When a car's bonded shell is lowered over its frame, the hinge brackets inside it must slide past the steel plates that they are later screwed to. That leaves a gap at each hinge, and this part fills it.

- The gap is 4 mm nominal, but varies from 2 to 6 mm with the shell.
- The frame's plate is 60 mm wide and 80 mm high. Four M6 screws pass through it into the bracket, 40 mm apart across and 60 mm apart in height.
- The bracket is nylon and covers the plate, but for a 3 mm strip along the upright edge next to the hinge pin.
- A push on the open hatch brings a moment of 100 N m about the vertical.
- The part is slipped in by hand once the shell is down, before the screws.
- Damp surroundings; 80 a year.

The gap differs from car to car, so one shape is cut from several thicknesses between 2 and 6 mm and the fitter picks the one that fills it. The nominal one is 4 mm. This costs less than machining each bracket, and it keeps the nylon from being bent when the screws are tightened.

The outline matches the plate, 60 × 80 mm. Full contact matters: the 100 N m acts over screws 40 mm apart, so one edge is pressed with about 2.5 kN while the screws at the other edge pull. A few loose washers would dig into the nylon.

Four 7.5 mm holes leave room to line up M6 screws by feel. The corners have a 5 mm radius and the edges are tumbled, since it is handled in a tight place. 5052 aluminium doesn't rust and needs no coating, which would add to the thickness.

The part in build123d (millimetres):

```python
"""Stay shim. It fills the room that the shell needs to pass the frame's plate; it is cut in thicknesses from 2 to 6, and chosen to suit."""

import math
from build123d import *

LEFT, RIGHT = -1, 1
SIDES = (LEFT, RIGHT)
STAY_W = 60
STAY_H = 80
STAY_SHIM_T = 4
STAY_SCREWS = (40, 60)


def outline(*runs, corner=0):
    """A flat face. Each run is a point, or the points of a spline; straight lines join the runs, and the corners take a radius."""
    runs = [run if isinstance(run[0], (tuple, list)) else (run,) for run in runs]
    edges = []
    for run, following in zip(runs, runs[1:] + runs[:1]):
        if len(run) > 1:
            edges.append(Edge.make_spline([Vector(p) for p in run]) if len(run) > 2 else Edge.make_line(*run))
        if math.dist(run[-1], following[0]) > 0.01:
            edges.append(Edge.make_line(run[-1], following[0]))
    wire = Wire(edges)
    face = Face(wire.fillet_2d(corner, wire.vertices()) if corner else wire)
    return face if face.normal_at().Z > 0 else -face


def plate(thickness, corners, holes=(), edge_break=0, open_hole=0):
    """A flat piece on z = 0. A corner is (x, y, radius), a hole (x, y, diameter). An edge break runs round the outline and the holes of the open size."""
    with BuildPart() as part:
        with BuildSketch():
            add(outline(*(corner[:2] for corner in corners)))
            for x, y, radius in corners:
                if radius:
                    fillet(vertices().sort_by_distance((x, y, 0))[0], radius)
            for x, y, d in holes:
                with Locations((x, y)):
                    Circle(d / 2, mode=Mode.SUBTRACT)
        extrude(amount=thickness)
        if edge_break:
            sides = part.faces().filter_by(Plane.XY)
            rims = [wire.edge() for face in sides for wire in face.inner_wires() if math.isclose(2 * wire.edge().radius, open_hole)]
            chamfer([edge for face in sides for edge in face.outer_wire().edges()] + rims, edge_break)
    return part.part


def about_x(half):
    return [*half, *((x, -y, radius) for x, y, radius in half[::-1])]


def oblong(length, width, radius):
    return about_x([(length / 2, width / 2, radius), (-length / 2, width / 2, radius)])


def grid(length, width, middle=(0, 0)):
    return [(middle[0] + a * length / 2, middle[1] + b * width / 2) for a in SIDES for b in (SIDES if width else (0,))]


thickness = STAY_SHIM_T

result = plate(thickness, oblong(STAY_W, STAY_H, 5), [(*spot, 7.5) for spot in grid(*STAY_SCREWS)])
```
